- One sheet of a brushless motor's stator core. It carries the magnets' flux round the windings.
- Rotor: 43 mm across, six poles, up to 4,000 rpm. It needs 0.5 mm of clearance all round. The field at the bore reaches 0.8 T over a pole's middle.
- Housing: 82.5 mm bore, into which the finished stack is bonded. A 3 mm dowel stands 1 mm into it at the bottom, and the stack slides along over it.
- Winding: nine coils, evenly spaced, with their two sides 60° apart. Each side has 30 turns of 0.95 mm wire in a 0.25 mm paper cell, shut by a wedge 1.2 mm thick.
- 140 to a motor, 210,000 a year.

Nine coils have eighteen sides, so there are 18 slots, 20° apart, and a coil spans three of them. At this number a progressive die is the obvious tool. At 4,000 rpm the flux alternates at only 200 Hz, for which 0.5 mm M400-50A is thin enough.

The teeth have parallel flanks, 3.8 mm apart. Each gathers 7.7 mm of bore, so it carries 0.8 x 7.7 / 3.8 = 1.6 T, near the steel's useful limit. The slots run from radius 23 to 34.5 mm, about 71 mm² each, for 21 mm² of copper plus paper, wedge and air. The yoke behind them is 6.7 mm deep.

Slot mouths of 2.2 mm let the 0.95 mm wire in, and the tooth tips hold the wedge. The slots' outer corners have 1.5 mm radii.

The outside is 82.44 mm, which leaves 0.06 mm for the bond. The notch, 3.1 mm wide and 1.5 mm deep, lies behind a tooth, where it takes least from the yoke.

The model, in FreeCAD:

```python
"""Stator lamination."""

import math
import FreeCAD as App
import Part
from FreeCAD import Vector

BOND_GAP = 0.06
DOWEL_D = 3
DOWEL_PLAY = 0.1
DATUM_ANGLE = 270  # the bottom, where the housing's dowel stands
STATOR_D = 82.5
STATOR_BORE = 44
SHEET_T = 0.5
SLOTS, TOOTH_W, SLOT_MOUTH, SLOT_FROM, SLOT_TO, SLOT_R = 18, 3.8, 2.2, 23, 34.5, 1.5
SLOT_PITCH = 360 / SLOTS
NOTCH_W, NOTCH_DEPTH, NOTCH_R = DOWEL_D + DOWEL_PLAY, 1.5, 0.3  # keeps the sheets in line on the stacking bar, and the stack in line in the housing


def tan(degrees):
    return math.tan(math.radians(degrees))


def outline(points):
    """A face from its corners; a third number rounds that corner."""
    corners = [Vector(p[0], p[1], 0) for p in points]
    rounds = []
    for i, corner in enumerate(corners):
        if len(points[i]) < 3:
            rounds.append([corner])
            continue
        radius = points[i][2]
        before = (corners[i - 1] - corner).normalize()
        after = (corners[(i + 1) % len(corners)] - corner).normalize()
        half = before.getAngle(after) / 2
        setback = radius / math.tan(half)
        middle = corner + (before + after).normalize() * (radius / math.sin(half) - radius)
        rounds.append([corner + before * setback, middle, corner + after * setback])
    edges = []
    for i, corner in enumerate(rounds):
        edges.append(Part.LineSegment(rounds[i - 1][-1], corner[0]).toShape())
        if len(corner) == 3:
            edges.append(Part.Arc(*corner).toShape())
    return Part.Face(Part.Wire(edges))


def slot_half(x):
    """Half the width of a slot along +x, between teeth with parallel flanks."""
    return x * tan(SLOT_PITCH / 2) - TOOTH_W / 2 / math.cos(math.radians(SLOT_PITCH / 2))


def slot_outline():
    near, far = slot_half(SLOT_FROM), slot_half(SLOT_TO)
    return [(SLOT_FROM, -near), (SLOT_TO, -far, SLOT_R), (SLOT_TO, far, SLOT_R), (SLOT_FROM, near)]


def notch_outline():
    """In the rim, along +x."""
    floor, past, half = STATOR_D / 2 - NOTCH_DEPTH, STATOR_D / 2 + 1, NOTCH_W / 2
    return [(floor, -half, NOTCH_R), (past, -half), (past, half), (floor, half, NOTCH_R)]


def slot_with_mouth():
    inner, half = STATOR_BORE / 2 - 1, SLOT_MOUTH / 2
    return [(inner, -half), (SLOT_FROM, -half), *slot_outline(), (SLOT_FROM, half), (inner, half)]


sheet = Part.makeCylinder((STATOR_D - BOND_GAP) / 2, SHEET_T)
sheet = sheet.cut(Part.makeCylinder(STATOR_BORE / 2, SHEET_T))

slot = outline(slot_with_mouth()).extrude(Vector(0, 0, SHEET_T))
notch = outline(notch_outline()).extrude(Vector(0, 0, SHEET_T))
cutters = [slot.rotated(Vector(0, 0, 0), Vector(0, 0, 1), i * SLOT_PITCH) for i in range(SLOTS)]
cutters.append(notch.rotated(Vector(0, 0, 0), Vector(0, 0, 1), DATUM_ANGLE))

result = sheet.cut(cutters).removeSplitter()
Part.show(result)
```
